We need a hollow post that brings an underwater vehicle's wires through its hull roof. It also carries a rubber connector block and anchors the float. Heights are from the flat seat on the roof.

- **Hull:** hard-anodised aluminium, with a 12.1 mm hole. An O-ring lies in a groove in the seat, 14 to 18.2 mm across. Inside, a washer's flat underside is at −9 mm, followed by an M12 × 1 nut 6 mm thick.
- **Block:** surrounds the post up to +32.5 mm. Wires arrive from behind at +13.5 and +27.4 mm; nine go down into the hull, two of them 1.3 mm² power cores. The passage is then filled with resin.
- **Float:** a 10 mm hole comes down over the post; its mouth is at +38.5 mm and it ends at +53 mm. An M5 screw reaches down to +45.5 mm.

Sea water presses at 3.0 MPa. A rope pulls 220 N aft at +4.5 mm. Make 300 a year.

The top of the post stands in sea water and its threads are small, so I turn it from 316 and passivate it. It is fitted with anti-corrosion paste, because in sea water bare 316 can corrode the aluminium seat.

A 20 mm flange covers the O-ring, and an M12 × 1 shank reaches to −16 mm for the nut. The rope's pull bends the shank by 1 N m, only about 7 MPa at the seat.

An 8 mm bore takes the wires and leaves room for resin. Two 6.5 mm windows face aft at the heights where the wires arrive. Sharp rims could cut the wires that bend over them, so they are rounded by 0.3 mm, inside and out. The upper window stops 0.35 mm short of the bore's end, which leaves no room for a larger round. Below the lower window the resin grips 26 mm of bore; the sea's 150 N loads that bond by 0.23 MPa. Only this bond keeps water from passing down the bore, so the bore is blasted before the post is passivated, and primed before the resin goes in.

The bore ends at +31 mm, and almost 11 mm of solid metal separates it from the M5 hole, so no water gets in from the top. Above the block an 11 mm hexagon lets a spanner hold the post while the nut is tightened. The 9 mm stud above it enters the float.

The model, in FreeCAD:

```python
"""Termination post."""

import math
import FreeCAD as App
import Part
from FreeCAD import Vector

EDGE = 0.4  # edge break
LEAD_IN = 0.8  # chamfer that a seal or a thread passes
COARSE = {1.6: 0.35, 2: 0.4, 2.5: 0.45, 3: 0.5, 4: 0.7, 5: 0.8, 6: 1}
PORT_D = 12
PORT_COLLAR = 20
POST_D, POST_FLANGE, POST_SHANK, POST_BORE, POST_WINDOW = 14, 4, 16, 8, 6.5
POST_AF, POST_HEX, STUD_D, STUD_TOP = 11, 4.5, 9, 52.5
WINDOW_ROUND = 0.3  # on the windows' rims, which the wires bend over; the bore's end leaves room for 0.35
TOWER_H = 32.5
SOCKET_H = 13.5
CORES_H, POST_BORE_TOP = 27.4, 31


def polar(radius, angle):
    return radius * math.cos(math.radians(angle)), radius * math.sin(math.radians(angle))


def half_section(*corners):
    """Half the section of a round piece, through corners (diameter, z)."""
    points = [Vector(d / 2, 0, z) for d, z in corners]
    return Part.Face(Part.makePolygon(points + points[:1]))


def tap_hole(d, mouth, depth):
    """A tapped hole down from its mouth, with the run-on of its core drill."""
    down = Vector(0, 0, -1)
    pitch = COARSE[d]
    return [Part.makeCylinder(d / 2, depth, mouth, down),
            Part.makeCylinder((d - pitch) / 2, 2 * pitch, mouth + down * depth, down)]


AFT = App.Rotation(Vector(0, -1, 0), Vector(0, 0, 1), Vector(-1, 0, 0))
POST_WINDOWS = [App.Placement(Vector(0, 0, z), AFT) for z in (SOCKET_H, CORES_H)]  # the wires come into the post here

post = half_section(
    (POST_BORE, EDGE - POST_SHANK), (POST_BORE + 2 * EDGE, -POST_SHANK),
    (PORT_D - 2 * LEAD_IN, -POST_SHANK), (PORT_D, LEAD_IN - POST_SHANK),
    (PORT_D, 0), (PORT_COLLAR, 0), (PORT_COLLAR, POST_FLANGE), (POST_D, POST_FLANGE),
    (POST_D, TOWER_H + POST_HEX), (STUD_D, TOWER_H + POST_HEX),
    (STUD_D, STUD_TOP - LEAD_IN), (STUD_D - 2 * LEAD_IN, STUD_TOP),
    (0, STUD_TOP), (0, POST_BORE_TOP), (POST_BORE, POST_BORE_TOP),
).revolve(Vector(0, 0, 0), Vector(0, 0, 1), 360)

hex_radius = POST_AF / 2 / math.cos(math.radians(30))
hexagon = Part.makePolygon([Vector(*polar(hex_radius, 60 * (k % 6)), TOWER_H) for k in range(7)])
hex_prism = Part.Face(hexagon).extrude(Vector(0, 0, POST_HEX))
post = post.cut(Part.makeCylinder(POST_D, POST_HEX, Vector(0, 0, TOWER_H)).cut(hex_prism))

for place in POST_WINDOWS:
    window = Part.makeCylinder(POST_WINDOW / 2, POST_D)
    window.Placement = place
    post = post.cut(window)
post = post.removeSplitter()

rims = [e for e in post.Edges if isinstance(e.Curve, Part.BSplineCurve)]  # only the windows' rims are neither lines nor circles
post = post.makeFillet(WINDOW_ROUND, rims)

for hole in tap_hole(5, Vector(0, 0, STUD_TOP), 9):
    post = post.cut(hole)

result = post
Part.show(result)
```
